Tools on a training robot are changed often, so each sits on a plate that fits the robot's standard flange. This one carries a pen bracket. Origin: flange axis at the flange's face; x up, z forward.
- Flange to ISO 9409-1-31.5-4-M5: 40 mm across, recess 20 mm wide and 3 mm deep, four M5 threads on a 31.5 mm circle at 45°, and a 5 mm pin at x 15.75 that stands out 6 mm.
- The pen bracket is 30 mm wide, starts at x -30 and continues downward. It is held from the front by two M4 screws at (-41, ±8), which enter the plate by 6 mm.
- A second tool must fit the same way at x 41.
- The pen's tip, 151 mm below the axis and 41 mm forward, takes 4.6 N from the side.
- Needed: 100 a year. It must come back to the same place each time.

Coming back to the same place needs a spigot and a pin hole that are true to each other, so the plate is milled from 6061-T6 flat bar, with the spigot side first. It is anodised dark grey.

The spigot is 19.94 mm across and 2.5 mm high. It stays 0.5 mm off the bottom of the recess, so the plate seats on the flange's face. The pin hole is 5.03 mm.

At 8 mm the plate takes in the 6 mm of pin that stand out, gives the M4 screws their 6 mm of thread, and leaves about 5 mm under the countersunk M5 heads. Flush heads keep the front flat for other tools.

It is 40 mm wide, like the flange, and 100 mm long: 48 mm up and 52 mm down. The bracket thus bears on 22 mm of plate. The upper pair of M4 holes mirrors the lower one for the second tool.

The model, in build123d:

```python
"""Tool plate."""

import math
from build123d import *

PILOT_PLAY = 0.06
LEAD_IN = 0.5


def ring(pcd, angles, x=0):
    return [(x + pcd / 2 * math.cos(math.radians(a)), pcd / 2 * math.sin(math.radians(a))) for a in angles]


def pair(x, z):
    return [(x, z), (x, -z)]


FOUR = range(45, 360, 90)
TOOL_PCD = 31.5
TOOL_RECESS = 20
TOOL_PIN = 5
TOOL_SPIGOT = 2.5
TOOL_PLATE_T, TOOL_PLATE_W, TOOL_PLATE_UP, TOOL_PLATE_DOWN = 8, 40, 48, 52
BRACKET_SCREWS = pair(-41, 8)
SPARE_HOLES = pair(41, 8)
CUT = Mode.SUBTRACT


def on_face(place, points, z, way=1):
    return [place * Pos(x, y, z) * Rot(90 - 90 * way, 0, 0) for x, y in points]


ORIGIN = Location()
HEADS = {  # across, high, key
    "ISO4762": {2: (3.8, 2, 1.5), 2.5: (4.5, 2.5, 2), 3: (5.5, 3, 2.5), 4: (7, 4, 3), 5: (8.5, 5, 4)},
    "ISO7380": {3: (5.7, 1.65, 2)},
    "ISO7380-2": {4: (9.4, 2.2, 2.5)},
    "ISO10642": {3: (6.72, 1.86, 2), 4: (8.96, 2.48, 2.5), 5: (11.2, 3.1, 3)},
    "ISO4026": {3: (3, 0, 1.5)},
}
CAP, BUTTON, FLANGED, SUNK, GRUB = HEADS
CLEAR = {2: 2.4, 2.5: 2.9, 3: 3.4, 4: 4.5, 5: 5.5}


def outline(corners):
    """A polygon of (x, y) or (x, y, corner radius)."""
    with BuildSketch() as sketch:
        points = [c[:2] for c in corners]
        turn = sum(a[0] * b[1] - a[1] * b[0] for a, b in zip(points, points[1:] + points[:1]))
        Polygon(*(points if turn > 0 else points[::-1]), align=None)
        for corner in corners:
            if len(corner) > 2:
                fillet(sketch.vertices().sort_by_distance((*corner[:2], 0))[0], corner[2])
    return sketch.sketch


def discs(points, d):
    with BuildSketch() as sketch:
        with Locations(*points):
            Circle(d / 2)
    return sketch.sketch


def broken(profile):
    """The corners of a turned profile (r, z), with those given as (r, z, chamfer) broken."""
    points = []
    for before, corner, after in zip(profile[-1:] + profile, profile, profile[1:] + profile[:1]):
        for other in (before, after) if len(corner) > 2 else (None,):
            share = corner[2] / math.dist(corner[:2], other[:2]) if other else 0
            points.append(tuple(c + (o - c) * share for c, o in zip(corner[:2], other or corner)))
    return points


def spin(profile, place=ORIGIN, mode=Mode.ADD):
    revolve(place * (Plane.XZ * outline(broken(profile))), Axis(place), mode=mode)


def layer(sketch, z0, z1, mode=Mode.ADD):
    extrude(Plane.XY.offset(z0) * sketch, z1 - z0, dir=(0, 0, 1), mode=mode)


def countersinks(places, d, depth):
    with Locations(*places):
        CounterSinkHole(CLEAR[d] / 2, HEADS[SUNK][d][0] / 2, depth, 90)


def oblong(x0, x1, y, corner=2):
    return [(x0, -y, corner), (x1, -y, corner), (x1, y, corner), (x0, y, corner)]


spigot = (TOOL_RECESS - PILOT_PLAY) / 2
with BuildPart() as part:
    layer(outline(oblong(-TOOL_PLATE_DOWN, TOOL_PLATE_UP, TOOL_PLATE_W / 2, 4)), 0, TOOL_PLATE_T)
    spin([(0, -TOOL_SPIGOT), (spigot, -TOOL_SPIGOT, LEAD_IN), (spigot, 0), (0, 0)])
    countersinks(on_face(ORIGIN, ring(TOOL_PCD, FOUR), TOOL_PLATE_T), 5, TOOL_PLATE_T)
    layer(discs(ring(TOOL_PCD, [0]), TOOL_PIN + 0.03) + discs(BRACKET_SCREWS + SPARE_HOLES, 4), 0, TOOL_PLATE_T, CUT)

result = part.part
```
